The last reducer of a robot arm drops into a 90 mm bore in the nose of the wrist, and this part keeps it there. The reducer's flange is 90 mm across and 10 mm thick, has eight holes for M4 on an 82 mm circle, and ends 6 mm inside the nose's face. Its 70 mm body projects through the middle. Behind it in the bore lies the 5 mm flange of a bearing housing, with the same holes, and behind those the wrist has M4 threads 11 mm deep. A turning tool flange, 76 mm across, begins 22 mm beyond the nose's face. The joint must hold the reducer against 70 N·m. A glued zero mark, 11 by 24 mm, needs a flat place on the side. Polishing dust settles on everything here.

The reducer has to be clamped by its flange, so the cap is a ring turned from 6061. An 89.8 mm spigot enters the bore. It is 6.2 mm long where 6 mm is left, so the ring presses on the reducer and stands 0.2 mm off the nose; with no spare length it might seat on the nose and leave the reducer loose.

Eight long M4 screws pass through ring and both flanges into the wrist. From under their heads that is 17 + 10 + 5 = 32 mm, so they are 40 mm long and hold in 8 mm of thread. At their circle 70 N·m is 70 / 0.041 = 1.7 kN, or 213 N a screw, which friction carries. Their heads are sunk 5 mm in pockets that run out through the rim.

The ring is 100 mm across and 22 mm high and ends 6 mm before the tool flange. Its 70.4 mm bore clears the body by 0.2 mm all round. A flat 2 mm deep on the rim is 28 mm wide and takes the zero mark.

The model, in build123d:

```python
"""J6 cap. z = 0 is the spigot's end, which lies on the reducer's flange 6 mm inside the nose's face; z points toward the tool flange."""

import math
from collections import namedtuple
from build123d import *

CLEAR = {3: 3.4, 4: 4.5, 5: 5.5, 6: 6.6, 8: 9, 10: 11, 12: 13.5, 16: 18}
COUNTERBORE = {4: 8, 5: 9.5, 6: 11, 8: 15, 10: 18, 16: 34}
Holes = namedtuple("Holes", "places d depth kind through sunk pitch point", defaults=("plain", True, None, None, 140))


def up(z, x=0, y=0):
    return Plane((x, y, z), (1, 0, 0), (0, 0, 1))


def polar(r, angle):
    return r * math.cos(math.radians(angle)), r * math.sin(math.radians(angle))


def spots(plane, *points):
    return [Plane(plane.from_local_coords(p), plane.x_dir, plane.z_dir) for p in points]


def bolt_circle(plane, d, count, start=None):
    start = 180 / count if start is None else start
    return spots(plane, *(polar(d / 2, start + 360 * k / count) for k in range(count)))


def clearance(places, d, depth, sunk=0):
    return Holes(places, CLEAR[d], depth, sunk=(COUNTERBORE[d], sunk) if sunk else None)


def drill_depth(holes):
    """How deep the full diameter of the drill goes under a blind thread or dowel seat."""
    return holes.depth + (3 * holes.pitch if holes.kind == "tap" else 1.5)


def core_size(holes):
    return {"tap": round((holes.d - (holes.pitch or 0)) * 10 + 0.01) / 10, "ream": holes.d - 0.2, "plain": holes.d}[holes.kind]


def outline(points):
    """A flat face through (x, y, corner radius) points."""
    with BuildSketch() as sketch:
        Polygon(*(p[:2] for p in points), align=None)
        for x, y, *radius in points:
            if radius and radius[0]:
                fillet(sketch.vertices().sort_by_distance((x, y, 0))[0], radius[0])
    face = sketch.face()
    return face if face.normal_at().Z > 0 else -face


def oblong(x0, x1, y0, y1, r=0):
    return outline([(x0, y0, r), (x1, y0, r), (x1, y1, r), (x0, y1, r)])


def prism(face, plane, length):
    with BuildPart() as part:
        extrude(plane * face, length, dir=plane.z_dir)
    return part.part


def spun(points, plane=Plane.XY):
    """A body of revolution about the plane's z, through (radius, height, corner radius) points."""
    with BuildPart() as part:
        revolve(Plane(plane.origin, plane.x_dir, -plane.y_dir) * outline(points), Axis(plane.origin, plane.z_dir))
    return part.part


def cut(*solids):
    add(list(solids), mode=Mode.SUBTRACT)


def drill(*patterns):
    """Sinks patterns of holes into the part that is being built."""
    for holes in patterns:
        r, core = holes.d / 2, core_size(holes) / 2
        mouth = [(0, 0), (holes.sunk[0] / 2, 0), (holes.sunk[0] / 2, -holes.sunk[1]), (r, -holes.sunk[1])] if holes.sunk else [(0, 0), (r, 0)]
        deep = drill_depth(holes)
        end = [(0, -holes.depth)] if holes.through else [(core, -holes.depth), (core, -deep), (0, -deep - core / math.tan(math.radians(holes.point / 2)))]
        tool = spun([*mouth, (r, -holes.depth), *end])
        cut(*(place * tool for place in holes.places))


def mark_plane(centre, axis, outward, r):
    return Plane(Vector(centre) + Vector(outward) * (r - 2), axis, outward)


def flat_on(plane, reach=8):
    """Levels a place on a round face for a zero mark."""
    cut(prism(oblong(-reach, reach, -20, 20), plane, 4))


WAVE_D = 90
WAVE_BODY = 70
WAVE_CIRCLE = 82


def turned(outside, inside=None):
    inside = inside or [(0, outside[0][1]), (0, outside[-1][1])]
    return spun([*outside, *inside[::-1]])


def bored(d, length):
    return [(d / 2 + 0.4, 0), (d / 2, 0.4), (d / 2, length - 0.4), (d / 2 + 0.4, length)]


CAP_R, CAP_H, CAP_SPIGOT = 50, 22, 6.2
J6_CAP = ([(WAVE_D / 2 - 0.6, 0), (WAVE_D / 2 - 0.1, 0.5), (WAVE_D / 2 - 0.1, CAP_SPIGOT), (CAP_R, CAP_SPIGOT), (CAP_R, CAP_H - 2), (CAP_R - 2, CAP_H)],
          bored(WAVE_BODY + 0.4, CAP_H))
CAP_HOLES = clearance(bolt_circle(up(CAP_H), WAVE_CIRCLE, 8), 4, CAP_H, sunk=5)
CAP_MARK = mark_plane((0, 0, 14), (0, 0, 1), (-1, 0, 0), CAP_R)

with BuildPart() as part:
    add(turned(*J6_CAP))
    drill(CAP_HOLES)
    width, depth = CAP_HOLES.sunk
    for place in CAP_HOLES.places:  # the screws' pockets run out through the rim
        cut(prism(oblong(0, CAP_R, -width / 2, width / 2), Plane(place.origin, (place.origin.X, place.origin.Y, 0), (0, 0, -1)), depth))
    flat_on(CAP_MARK, 9)

result = part.part
```
